Design the lid of a small flying toy's body, 100,000 a year, light and able to take tumbles. With the origin at the body's centre on the floor, nose toward -y, it meets a lower shell at z = 15 on a symmetric outline through x, y = (27.5, -54.5), (30.3, -19.5), (24.2, -14), (23.1, 11.2), (29.6, 16.3), (29.6, 40), (21.2, 42.7) and (21.2, 54.7), and it clears four arms, 14.4 mm wide with tops at z = 19.5, that leave at 45 degrees from (±23.3, ±23.3). Screws of 1.7 x 6 mm come from below at (±14, -35) and (±10, 49.5), with heads at z = 22.6 and 25.4 under 1 mm of the lower shell; the lid must also hold down a tail switch (top at z = 26.2) and stop a nose flange, 33 mm wide with its front at y = -54.5 and top at z = 26.6, while leads inside reach z = 32 and blades pass above z = 42. The nose fills the front ahead of y = -54.5, up to z = 22.8 across the full width and z = 25.2 across the middle 37.4 mm. The lower shell's switch plate stands in the tail wall, 8.6 mm wide at its top at z = 25.15 and widening downward by 3 degrees a side.

The leads set the roof from inside and the blades from outside, so it peaks at about z = 36. An ABS injection moulding with 1.0 mm walls keeps it light, and it draws straight off the seam because its outer walls lean 2 degrees.

The roof is crowned, with bevelled flanks, and drops to low shoulders beside the tail, where nothing tall lies beneath. Four bosses hang from it over the screws. Their holes are 6.9 mm deep, so a 6 mm screw gets 5 mm of thread after the lower shell's 1 mm and never reaches the outer skin.

Ribs do the holding: one in front of the nose's flange, one 0.1 mm above the switch, and four 0.1 mm above the arms' roots. The openings for arms, nose and switch plate have edges that lean 3 degrees, so the mould's halves shut there without rubbing.

The model, in build123d:

```python
"""Top shell."""

import math
from functools import cache
from build123d import *

ROTOR_R = 125  # from the centre to each rotor shaft
ARMS = {"front left": -45, "front right": -135, "rear right": 135, "rear left": 45}  # left and right as it flies
SEAM = 15  # height of the seam of body and arms
DRAFT, RIB_DRAFT = 2, 0.7
SHUT_DRAFT = 3  # of the edges of notches and windows, where the mould's halves shut on each other
INSIDE_R = 0.5
ROOT_R = 0.4
GAP = 0.1  # between mouldings that nest
LARGE = dict(d=1.7, length=6, head=3.2, high=1.41, pilot=1.35, clear=1.9, well=3.7, boss=3.8)
WALL = 1.0
NOSE_Y, TAIL_Y = -63.8, 56.3
BROW = (19.7, -62.2)
CHEEK = (27.5, -54.5)
FRONT_SHOULDER = (30.3, -19.5)
WAIST = (24.2, -14)
REAR_SHOULDER = [(29.6, 16.3), (29.6, 40), (21.2, 42.7)]
TAIL = (21.2, 54.7)
SPINE, SPINE_TAIL = [(22.2, 31), (16.3, 37)], 15.3
ROOF_Z, ROOF_PEAK_Y, ROOF_R, CROWN = 35.3, 20, 385, 0.7
PANEL_NOSE, PANEL_TAIL, FLANK_SLOPE = 19.7, 14.6, 0.46
DECK_Z, DECK_SLOPE = 23.6, 0.26  # beside the spine, at the tail's corner
TAIL_BEVEL_Z, CORNER_R, EAVE_R, CREASE_R = 31.7, 1.8, 0.7, 1.2
SHELL_SCREWS = [(14, -35), (10, 49.5)]
SHELL_SEAT_DEPTH, SHELL_PILOT = 8.8, 6.9  # below the roof
ROOT_RIB_XS, ROOT_RIB_Y = (19, 27), 20.5  # ribs of both shells that take each arm's root between them
LIP_W, LIP_H, LIP_YS = 1.3, 1.2, (21.5, 37.5)  # the top shell blends into each arm
GRILLE_W = 37.4
GRILLE_TOP = 25.2
LAMP_TOP = 22.8
FLANGE_W = 33
SWITCH_W = 4.4
SWITCH_H = 4.5
LEVER_T = 1.5
SWITCH_FACE_Y, SWITCH_Z, TAIL_PLATE_W = 54.8, 24, 8.6
ARM_W, ARM_TOP, ARM_BOTTOM, ARM_EDGE = 14.4, 19.5, 11, 1.2
ROOT_X = -92


def tan(degrees):
    return math.tan(math.radians(degrees))


def both_sides(points):
    return [(side * x, y) for x, y in points for side in (1, -1)]


def drafted(sketch, z0, z1, draft=DRAFT):
    """A prism from the sketch at z0 that narrows toward z1."""
    with BuildPart() as prism:
        extrude(sketch.moved(Pos(0, 0, z0)), abs(z1 - z0), dir=(0, 0, 1 if z1 > z0 else -1), taper=draft)
    return prism.part


def pin(d, z0, z1, at=(0, 0), draft=RIB_DRAFT):
    """A round post or core of diameter d at z0 that narrows toward z1."""
    way = (0, 0, 1 if z1 > z0 else -1)
    base = Plane((*at, z0), x_dir=(1, 0, 0), z_dir=way)
    if not draft:
        return Solid.make_cylinder(d / 2, abs(z1 - z0), base)
    return Solid.make_cone(d / 2, d / 2 - abs(z1 - z0) * tan(draft), abs(z1 - z0), base)


def rib(x0, x1, y0, y1, z0, z1, draft=RIB_DRAFT, corner=0):
    """A block over this rectangle at z0 that narrows toward z1."""
    with BuildSketch() as foot:
        with Locations(((x0 + x1) / 2, (y0 + y1) / 2)):
            Rectangle(abs(x1 - x0), abs(y1 - y0))
        if corner:
            fillet(foot.vertices(), corner)
    return drafted(foot.sketch, z0, z1, draft)


def pilot(screw, z0, z1, at):
    """The cored hole of a thread-forming screw, with its lead-in at z0."""
    lead = 0.3 if z1 > z0 else -0.3
    return pin(screw["pilot"] + 0.05, z0, z1, at) + pin(screw["d"] + 0.1, z0, z0 + lead, at, 40)


def inside_corners(part, where=lambda middle: True):
    """The edges at which two faces of the part meet in a sharp inside corner, chosen by where their middles lie."""
    normals = {}
    for face in part.faces():
        for edge in face.edges().filter_by(lambda edge: where(edge.position_at(0.5))):
            normals.setdefault(edge, []).append(face.normal_at(edge.position_at(0.5)))
    sharp = {edge: pair[0] - pair[1] for edge, pair in normals.items() if len(pair) == 2 and pair[0].get_angle(pair[1]) > 30}
    return ShapeList(edge for edge, across in sharp.items() if part.is_inside(edge.position_at(0.5) + across * 0.02))


def plan(points, nose_y, tail_y, inset, corner=CORNER_R):
    """A symmetric outline through the half's corners, bowed at nose and tail."""
    with BuildSketch() as outline:
        with BuildLine():
            Polyline(*points)
            Polyline(*[(-x, y) for x, y in points])
            for (x, y), middle in ((points[0], nose_y), (points[-1], tail_y)):
                ThreePointArc((x, y), (0, middle), (-x, y))
        make_face()
        if inset:
            offset(amount=-inset, kind=Kind.INTERSECTION)
        if corner:
            fillet(outline.vertices(), corner - inset / 2)
    face = outline.sketch.face()
    return face if face.normal_at().Z > 0 else -face


def roof_z(y):
    return ROOF_Z - ROOF_R + math.sqrt(ROOF_R**2 - (y - ROOF_PEAK_Y) ** 2)


@cache
def roof(inset):
    """All that lies under the crowned top panel and its two bevelled flanks."""
    with BuildPart() as hull:
        for y in (-70, -35, 0, 35, 70):
            half = PANEL_NOSE + (PANEL_TAIL - PANEL_NOSE) * (y - BROW[1]) / (TAIL[1] - BROW[1]) - 0.2 * inset
            z, wide = roof_z(y) - inset, 36
            eave = z - (wide - half) * FLANK_SLOPE
            with BuildSketch(Plane.XZ.offset(-y)) as section:
                with BuildLine():
                    ThreePointArc((-half, z), (0, z + CROWN), (half, z))
                    Polyline((half, z), (wide, eave), (wide, 0), (-wide, 0), (-wide, eave), (-half, z))
                make_face()
                fillet(section.vertices().group_by(Axis.Y)[-1], CREASE_R)
        loft()
    return hull.part


def eaves(body):
    """The edges where the side walls meet the top."""
    walls = body.faces().filter_by(lambda face: abs(face.normal_at().Z) < 0.1).edges()
    tops = body.faces().filter_by(lambda face: face.normal_at().Z > 0.1).edges()
    return [edge for edge in tops if edge in walls]


@cache
def top_skin(inset=0.0):
    """The top shell's outer body, or with an inset the room inside it."""
    low, beyond = SEAM - bool(inset), TAIL_Y + 5
    with BuildPart() as deck:  # the low shoulders beside the spine
        add(drafted(plan([(18, 7.3), *REAR_SHOULDER, (TAIL[0], beyond)], 6, beyond + 1, inset), low, DECK_Z + 4))
        with BuildSketch(Plane.XZ):
            eave = lambda x: DECK_Z - inset - (x - TAIL[0]) * DECK_SLOPE
            Polygon((-40, 0), (40, 0), (40, eave(40)), (14, eave(14)), (-14, eave(14)), (-40, eave(40)), align=None)
        extrude(amount=80, both=True, mode=Mode.INTERSECT)
        fillet(eaves(deck.part), INSIDE_R if inset else EAVE_R)
    with BuildPart() as skin:
        add(drafted(plan([BROW, CHEEK, FRONT_SHOULDER, WAIST, *SPINE, (SPINE_TAIL, beyond)], NOSE_Y, beyond + 1, inset), low, ROOF_Z + 3))
        add(roof(inset), mode=Mode.INTERSECT)
        fillet(eaves(skin.part), INSIDE_R if inset else EAVE_R)
        add(deck.part)
        sag = TAIL_Y - TAIL[1]
        bow = (TAIL[0] ** 2 + sag**2) / (2 * sag)
        add(pin(2 * (bow - inset + tan(DRAFT) * SEAM), 0, ROOF_Z + 5, (0, TAIL_Y - bow), DRAFT), mode=Mode.INTERSECT)
        add(pin(2 * (bow - inset * 1.4 + TAIL_BEVEL_Z), 0, ROOF_Z + 5, (0, TAIL_Y - bow), 45), mode=Mode.INTERSECT)
    return skin.part


def arm_place(name):
    return Rot(0, 0, ARMS[name]) * Pos(ROTOR_R, 0, 0)


@cache
def beam(inset, side, width=ARM_W, draft=DRAFT):
    """The arm's plain bar above (side 1) or below (side -1) the seam."""
    face_z = (ARM_TOP if side > 0 else ARM_BOTTOM) - side * inset
    with BuildSketch() as outline:
        with Locations((ROOT_X / 2, 0)):
            SlotCenterToCenter(-ROOT_X, width - 2 * inset)
    with BuildPart() as bar:
        add(drafted(outline.sketch, SEAM - side * bool(inset), face_z, draft))
        fillet(bar.edges().group_by(Axis.Z)[-1 if side > 0 else 0], ARM_EDGE - inset)
    return bar.part


def arm_openings(side):
    """The front arms lie flush with the shoulders, whose walls stop short of them."""
    face_z = (ARM_TOP if side > 0 else ARM_BOTTOM) + side * GAP
    flush = {"front left": 1, "front right": -1}
    relief = lambda way: rib(ROOT_X - 4, ROOT_X + 6, way * 4, way * (ARM_W / 2 + 2.1), SEAM - side, face_z, SHUT_DRAFT)
    opening = beam(-GAP, side, ARM_W + 2 * GAP, SHUT_DRAFT)
    return [(opening + relief(flush[name]) if name in flush else opening).moved(arm_place(name)) for name in ARMS]


def tail_notch():
    """The top shell's notch for the plate that carries the switch's lever."""
    half = TAIL_PLATE_W / 2 + 2 * GAP
    return rib(-half, half, TAIL_Y - 3, TAIL_Y + 2, SWITCH_Z + (LEVER_T + 1) / 2, SEAM - 1, -SHUT_DRAFT)


def nose_opening():
    with BuildPart() as opening:
        add(rib(-35, 35, NOSE_Y - 5, CHEEK[1], LAMP_TOP + GAP, SEAM - 1, -SHUT_DRAFT))
        add(rib(-GRILLE_W / 2 - GAP, GRILLE_W / 2 + GAP, NOSE_Y - 4, CHEEK[1] - 1, GRILLE_TOP + GAP, SEAM, -SHUT_DRAFT))
    return opening.part


def root_ribs(x0, x1, thick, z0, z1, corner=0):
    """The ribs across the four arms' roots, from x0 out to x1."""
    return [rib(side * x0, side * x1, y - thick / 2, y + thick / 2, z0, z1, corner=corner) for y in (-ROOT_RIB_Y, ROOT_RIB_Y) for side in (1, -1)]


def arm_lips():
    """The blends from the shoulders' walls onto the arms."""
    lips = []
    for (x0, y0), (x1, y1) in ((FRONT_SHOULDER, CHEEK), REAR_SHOULDER[:2]):
        ends = [Vector(x0 + (x1 - x0) * (y - y0) / (y1 - y0), y) for y in (math.copysign(y, y0) for y in LIP_YS)]
        with BuildPart() as lip:
            for z, out, back in ((GAP, LIP_W, 0), (GAP + 0.4, LIP_W - 0.1, 0.02), (GAP + LIP_H, -0.3, 0.08)):
                with BuildSketch(Plane.XY.offset(ARM_TOP + z)):
                    a, b = ends[0] + (ends[1] - ends[0]) * back, ends[1] + (ends[0] - ends[1]) * back
                    corners = [(a.X - 0.7, a.Y), (a.X + out, a.Y), (b.X + out, b.Y), (b.X - 0.7, b.Y)]
                    Polygon(*corners[:: 1 if y0 > 0 else -1], align=None)
            loft(ruled=True)
        lips += [lip.part, mirror(lip.part, Plane.YZ, mode=Mode.PRIVATE)]
    return lips


def shell_seats():
    """Where each shell screw stands, and the height at which its head bears."""
    return [(at, round(roof_z(at[1]) - SHELL_SEAT_DEPTH, 1)) for at in both_sides(SHELL_SCREWS)]


lips = arm_lips()
with BuildPart() as inside:
    add([pin(LARGE["boss"] + 0.15, ROOF_Z, z + WALL, at) for at, z in shell_seats()])
    # ribs that hold the nose's flange and keep the switch in its pocket
    add(rib(-FLANGE_W / 2, FLANGE_W / 2, CHEEK[1] - GAP - WALL, CHEEK[1] - GAP, ROOF_Z - 5, GRILLE_TOP + GAP, corner=ROOT_R))
    add(rib(-0.65, 0.65, SWITCH_FACE_Y - SWITCH_H, TAIL_Y, ROOF_Z, SWITCH_Z + SWITCH_W / 2 + GAP, corner=ROOT_R))
    add(root_ribs(*ROOT_RIB_XS, 1.4, ROOF_Z, ARM_TOP + GAP, ROOT_R))
    add(top_skin(WALL / 2), mode=Mode.INTERSECT)
with BuildPart() as shell:
    add(top_skin())
    add(top_skin(WALL), mode=Mode.SUBTRACT)
    fillet(inside_corners(shell.part), INSIDE_R)
    add(inside.part)
    fillet(inside_corners(shell.part, lambda at: at.Z > ARM_TOP + 2 * GAP), ROOT_R)
    add([*arm_openings(1), tail_notch(), nose_opening()], mode=Mode.SUBTRACT)
    add(lips)
    add([pilot(LARGE, z + WALL, z + WALL + SHELL_PILOT, at) for at, z in shell_seats()], mode=Mode.SUBTRACT)

result = shell.part
```
